A robot for 150 kg needs a holder for drills and other tools with a 32 mm shank. It bolts to the tool flange and comes off when a larger tool is fitted. Datum: the flange's front face; lengths in mm.

- Flange: centring recess Ø80 H7, 8 deep. In its floor: a central M12 thread, 15 deep, and two holes Ø12.02, 10 deep, at radius 29, opposite each other.
- Tool shank: Ø32 to DIN 1835-B, with two flats centred 24 and 52 from the holder's mouth.
- Load: 150 kg centred 200 ahead of the face.
- The joint to the flange must bear 1,250 Nm of twist, the last axis's peak.
- Nothing may stay behind in the flange when the holder is removed.
- Chips and cutting fluid.
- 200 a year.

All sizes follow one axis, so the holder is turned from C45 bar, drilled and blackened.

A spigot of 79.96 × 7 mm centres it and stops 1 mm short of the recess floor, so the holder seats on the flange's face. One M12 screw drops down the tool's bore to a shoulder 40 mm above that face. The 88 mm foot bears on a ring round the 80 mm recess. At about 60 kN of clamping, that ring begins to open at 60 × (0.088² + 0.080²) / (8 × 0.088) = 1.2 kNm, and the foot tips over its edge at 60 × 0.044 m = 2.6 kNm; the load's weight asks 150 × 9.81 × 0.2 m = 294 Nm.

The screw alone should not carry twist. Two 12 mm dowels are pressed into the holder and leave with it. Each takes 1,250 / 0.058 m = 21.6 kN, or 128 MPa on the 14 mm that sit in the holder and 200 MPa on the 9 mm in the flange.

The bore is 32 mm and 108 mm deep. Two M16 set screws meet the shank's flats, each in 20.5 mm of thread under a 17 mm access hole. The body flares to 122 mm near the mouth and stands 148 mm out from the flange.

CAD program (CadQuery, mm):

```python
"""Tool holder."""

from math import cos, radians, sin
import cadquery as cq

FIT = 0.02
HOLDER_DOWELS = [(29, 0), (-29, 0)]  # they carry the torque, and come off with the holder
HOLDER_LENGTH, HOLDER_SCREW_Z, HOLDER_SPIGOT, SHANK_D = 148, 40, 7, 32  # bore and two screws for a shank with two flats, DIN 1835-B 32
HOLDER_PROFILE = [(6.75, -HOLDER_SPIGOT), (40 - FIT - 1, -HOLDER_SPIGOT), (40 - FIT, 1 - HOLDER_SPIGOT), (40 - FIT, 0),
                  (44, 0), (44, 27), (42.5, 27), (42.5, 29), (44, 29), (56, 129), (58, 129), (61, 138),
                  (61, 141), (55, HOLDER_LENGTH), (SHANK_D / 2 + 1, HOLDER_LENGTH), (SHANK_D / 2, HOLDER_LENGTH - 1),
                  (SHANK_D / 2, HOLDER_SCREW_Z), (6.75, HOLDER_SCREW_Z)]
HOLDER_LOCKS = [(HOLDER_LENGTH - z, 0) for z in (24, 52)]

# The lock screws lie along a radius at 150 degrees, 25 deep to the thread and 24 of thread
lock_direction = cq.Vector(cos(radians(150)), sin(radians(150)), 0)
lock_plane = cq.Plane(
    origin=lock_direction * (SHANK_D / 2 + 20.5 + 25),
    xDir=(0, 0, 1),
    normal=lock_direction,
)

piece = (
    cq.Workplane("XZ")
    .polyline(HOLDER_PROFILE)
    .close()
    .revolve(360, (0, 0, 0), (0, 1, 0))
)

# Dowel holes in the spigot face
piece = piece.faces("<Z").workplane(origin=(0, 0, 0)).pushPoints(HOLDER_DOWELS).hole(12, 15)

# M16 lock screws, modelled at thread diameter, with clearance for their heads
piece = (
    piece.copyWorkplane(cq.Workplane(lock_plane))
    .pushPoints(HOLDER_LOCKS)
    .cboreHole(16, 17, 25, depth=25 + 24)
)

result = piece
```
